A strainer basket hangs on the lower end of the central pipe in a softener's resin vessel. This part closes the basket and joins it to the pipe for good.

- Pipe: ABS, 26.7 mm outside, 20.9 mm bore. Its end narrows to 24.5 mm, and the full diameter begins 3.4 mm from the end.
- Basket: ABS, rim 65.6 mm outside, 60.8 mm bore at its flat top face, 22 mm of near-straight depth available.
- The joined parts pass through a neck of 66 mm bore.
- Load along the pipe: up to 340 N, from 1 bar across the basket.
- The pipe's bore must not be narrowed, and beads must not get past either joint.
- Always under water, 4 to 40 °C.

Needed: 60,000 a year.

Both neighbours are ABS, so an ABS moulding with solvent-cemented joints makes the three one piece.

The pipe socket is 17.5 mm deep and tapers from 27.1 mm at the mouth to 26.74 mm at the bottom. The pipe drops in easily and closes up on the cement. Its narrowed end leaves about 14 mm of full-diameter lap: π × 26.7 × 14 = 1,170 mm², so 340 N gives 0.3 MPa. The pipe stands on a ledge with a 22 mm hole, wider than its own bore.

The 2.5 mm flange covers the basket's rim. A ring spigot, 3 mm deep, tapers from 60.7 to 59.8 mm and centres it in the 60.8 mm bore. The flange is 65.6 mm across to pass the neck, with the gate on a flat 0.7 mm deep. The mould parts under the flange and needs no slide.

CAD program (FreeCAD, mm):

```python
"""Distributor cap."""

import FreeCAD as App
import Part
from FreeCAD import Vector

GATE_FLAT = 0.7  # sinks the gate of a moulding that goes into a close bore
RISER_D = 26.7
BOTTOM_RIM_D = 65.6

profile = Part.makePolygon([
    Vector(RISER_D / 2 + 0.2, 0, 20),
    Vector(RISER_D / 2 + 2.4, 0, 20),
    Vector(RISER_D / 2 + 2.6, 0, 2.5),
    Vector(32.7, 0, 2.5),
    Vector(BOTTOM_RIM_D / 2, 0, 0),
    Vector(30.35, 0, 0),
    Vector(29.9, 0, -3),
    Vector(28.3, 0, -3),
    Vector(28.2, 0, 0),
    Vector(11, 0, 0),
    Vector(11, 0, 2.5),
    Vector(RISER_D / 2 + 0.02, 0, 2.5),
    Vector(RISER_D / 2 + 0.2, 0, 20),
])
cap = Part.Face(profile).revolve(Vector(0, 0, 0), Vector(0, 0, 1), 360)

# The flat for the gate, on the +x side of the rim
gate_flat = Part.makeBox(
    5, BOTTOM_RIM_D, BOTTOM_RIM_D,
    Vector(BOTTOM_RIM_D / 2 - GATE_FLAT, -BOTTOM_RIM_D / 2, -BOTTOM_RIM_D / 2),
)

result = cap.cut(gate_flat)
Part.show(result)
```
